Belt tension in this drill press comes from a spring that pushes the swinging motor backward. The part wanted here carries the spring and passes its force on. Distances run from the rear face of the rear guide.
- Guides: 8 mm holes in line, from 0 to 14 mm and from 46 to 55 mm forward. The part goes in from the rear.
- Rear end: a plastic pad, 12 mm across, with a peg 4.1 mm thick and 3 mm long to press in. Its seat lies 54.5 mm behind the datum in mid-position.
- Travel: 16.5 mm each way. With the belt off, the part must stop itself at the rear end of its travel.
- Spring: 13 mm outside, 10 mm inside, 88 mm free, 2 N/mm. It bears on the datum face and should give at least 70 N in mid-position.
- An M6 thumb screw presses on the part's side, 7 mm forward of the datum, to lock it.
- 5,000 a year, for dusty workshops.

This is a plain pin with a head, so it is headed from C10C wire. The head, 14 mm across and 3 mm thick, less its socket, uses (14² × 3 - 4² × 3.5) / 7.9² = 8.5 mm of wire, little more than one diameter, and upsets in a single blow. The same blow forms the 4 mm socket for the pad's peg, 3.5 mm deep so that the peg does not bottom.

The head covers the 13 mm spring completely. In mid-position it leaves the spring 51.5 mm long, which gives (88 - 51.5) × 2 = 73 N.

The shank is 7.9 mm and slides in both guides with 0.1 mm of play. It stays plain wherever the thumb screw can reach.

A groove for a 7 mm E-clip lies 126 mm from the pad's seat. In mid-position that is 16.5 mm beyond the front guide, so the clip lands there at the end of the travel and takes the spring's last 40 N. The rod ends 2 mm past the groove, at 129 mm.

CAD program (build123d, mm):

```python
"""Tension rod. The clip in its groove ends the spring's push when the belt is off.

The pad's seat is z = 0, and z points forward. Names that end in _X are places in mid-position,
forward of the column's axis, which lies 18 mm behind the rear face of the rear guide.
"""

from build123d import *

Z = Vector(0, 0, 1)
CUT = Mode.SUBTRACT
PLAY = 0.05  # running fits, off the shaft
MOTOR_FOOT_X = -42
MOTOR_PLATE_T = 2.5
TENSION_LUG_X = (64, 73)
TENSION_D, TENSION_LENGTH, TENSION_HEAD_D, TENSION_HEAD_T = 8, 129, 14, 3
TENSION_PAD_T = 3
TENSION_PEG_D = 4
TENSION_PEG = 3
TENSION_TRAVEL, TENSION_CLIP, TENSION_GROOVE_W = 16.5, (7, 14, 0.9), 0.95  # each way; DIN 6799 7
TENSION_ROD_X = MOTOR_FOOT_X + MOTOR_PLATE_T + TENSION_PAD_T


def outline(plane, *corners):
    """A polygon; a corner's third number rounds it."""
    with BuildSketch(plane) as sketch:
        with BuildLine():
            Polyline(*[c[:2] for c in corners], close=True)
        make_face()
        for u, v, radius in (c for c in corners if len(c) == 3 and c[2]):
            fillet(sketch.vertices().sort_by_distance((u, v, 0))[0], radius)
    return sketch.sketch


def disc(at, way, d):
    with BuildSketch(Plane(at, z_dir=way)) as sketch:
        Circle(d / 2)
    return sketch.sketch


def boss(at, way, d, length, draft=0):
    extrude(disc(at, way, d), length, taper=draft)


def bore(at, way, d, depth):
    bores([at], way, d, depth)


def bores(places, way, d, depth):
    extrude([disc(at, way, d).face() for at in places], depth, mode=CUT)


def turned(*profile, at=(0, 0, 0), way=Z, mode=Mode.ADD):
    """Revolves (radius, height) corners about an axis."""
    frame = Plane(at, z_dir=way)
    revolve(outline(Plane(at, x_dir=frame.x_dir, z_dir=-frame.y_dir), *profile), Axis(at, way), mode=mode)


def ring(inside, outside, height):
    with BuildPart() as piece:
        boss((0, 0, 0), Z, outside, height)
        bore((0, 0, 0), Z, inside, height)
    return piece.part


TENSION_GROOVE_H = TENSION_LUG_X[1] + TENSION_TRAVEL - TENSION_ROD_X


def tension_rod_profile():
    """From the pad's socket over the head to the far end."""
    r, head, socket, floor = TENSION_D / 2 - PLAY, TENSION_HEAD_D / 2, TENSION_PEG_D / 2, TENSION_PEG + 0.5
    return [(0, floor), (socket, floor), (socket, 0), (head, 0, 0.4), (head, TENSION_HEAD_T, 0.4), (r, TENSION_HEAD_T, 0.4),
            (r, TENSION_LENGTH - 0.5), (r - 0.5, TENSION_LENGTH), (0, TENSION_LENGTH)]


with BuildPart() as rod:
    turned(*tension_rod_profile())
    with Locations((0, 0, TENSION_GROOVE_H)):
        add(ring(*TENSION_CLIP[:2], TENSION_GROOVE_W), mode=CUT)

result = rod.part
```
